- Carries the power, data and air connections on the back of a robot's base, and closes the opening behind them.
- Datum: centre of the cast face, x across, y down. Face 300 × 315 mm, opening 220 × 240 mm.
- Casting threads: M6 at (±126, ±135), (±126, 0), (0, ±135); M8 earth screw at (126, −68).
- Spacers hold the panel 4 mm off the casting, over a foam gasket.
- Power connector at (62, 18): its 34 × 110 mm body passes through. M4 screws from behind, on 32 × 130 mm.
- Data connector at (−60, 60): M20 × 1.5 male thread.
- Air unit: 8 mm hose through at (−60, −70), M6 screws from behind, 35 mm to each side.
- Dust, splashes, plugging by hand. 300 a year.

Almost every opening is set by a connector, so a flat laser-cut plate does the job, with one thread to tap. I use 4 mm S235: the data connector gets nearly three turns of its fine thread, and the plate stays flat against the foam between screws up to 135 mm apart.

The outline is 284 × 300 mm with 10 mm corners. It stays inside the cast face, and leaves a land at least 30 mm wide round the opening for the gasket.

The power window is 36 × 112 mm, 1 mm clear of the connector body on each side. The hose hole is 14 mm, so an 8 mm hose passes without chafing. Screw holes have normal clearance, 6.6 mm for M6. Tumbling takes off the cut edges before painting. A 20 mm circle round the earth screw's hole is masked on the outer face and stays bare: the toothed washer under the earth lug must bite into metal there, or the paint can leave the panel unearthed.

CAD program (FreeCAD, mm):

```python
"""Connector panel. x and y are as in the brief; seen from outside, x runs to the left. z = 0 is the panel's back, 4 mm out from the cast face, and z points outward."""

import FreeCAD as App
import Part
from FreeCAD import Vector

CLEARANCE = {3: 3.4, 4: 4.5, 5: 5.5, 6: 6.6, 8: 9, 10: 11, 12: 13.5, 16: 17.5, 20: 22}


def corners_of(width, height):
    return [(i * width / 2, j * height / 2) for i, j in ((1, 1), (-1, 1), (-1, -1), (1, -1))]


PANEL_SIZE, PANEL_CORNER, PANEL_T = (284, 300), 10, 4
PANEL_BOLTS = corners_of(252, 270) + [(126, 0), (-126, 0), (0, 135), (0, -135)]
POWER_AT = (62, 18)
POWER_WINDOW = (36, 112)
POWER_BOLTS = [(POWER_AT[0] + x, POWER_AT[1] + y) for x, y in corners_of(32, 130)]  # from inside
DATA_AT = (-60, 60)
AIR_AT = (-60, -105)
AIR_WAY, AIR_WAY_D = (AIR_AT[0], -70), 14
AIR_UNIT_BOLTS = [(AIR_WAY[0] + x, AIR_WAY[1]) for x in (-35, 35)]  # from inside
EARTH_BOLT = [(126, -68)]  # through the panel into the casting
DATA_THREAD = 20


def slab(size, corner, z0, z1, at=(0, 0)):
    """A rectangle with round corners, extruded from z0 to z1."""
    width, height = size
    box = Part.makeBox(width, height, z1 - z0, Vector(at[0] - width / 2, at[1] - height / 2, z0))
    upright = [e for e in box.Edges if e.BoundBox.ZLength > (z1 - z0) / 2]
    return box.makeFillet(corner, upright)


def holes(spots, diameter):
    """Cylinders through the panel's thickness."""
    return [Part.makeCylinder(diameter / 2, PANEL_T + 2, Vector(x, y, -1)) for x, y in spots]


panel = slab(PANEL_SIZE, PANEL_CORNER, 0, PANEL_T)
cuts = [slab(POWER_WINDOW, 3, -1, PANEL_T + 1, at=POWER_AT)]
cuts += holes(PANEL_BOLTS, CLEARANCE[6])
cuts += holes(POWER_BOLTS, CLEARANCE[4])
cuts += holes([DATA_AT], DATA_THREAD)
cuts += holes([AIR_WAY], AIR_WAY_D)
cuts += holes(AIR_UNIT_BOLTS, CLEARANCE[6])
cuts += holes(EARTH_BOLT, CLEARANCE[8])

result = panel.cut(cuts)
Part.show(result)
```
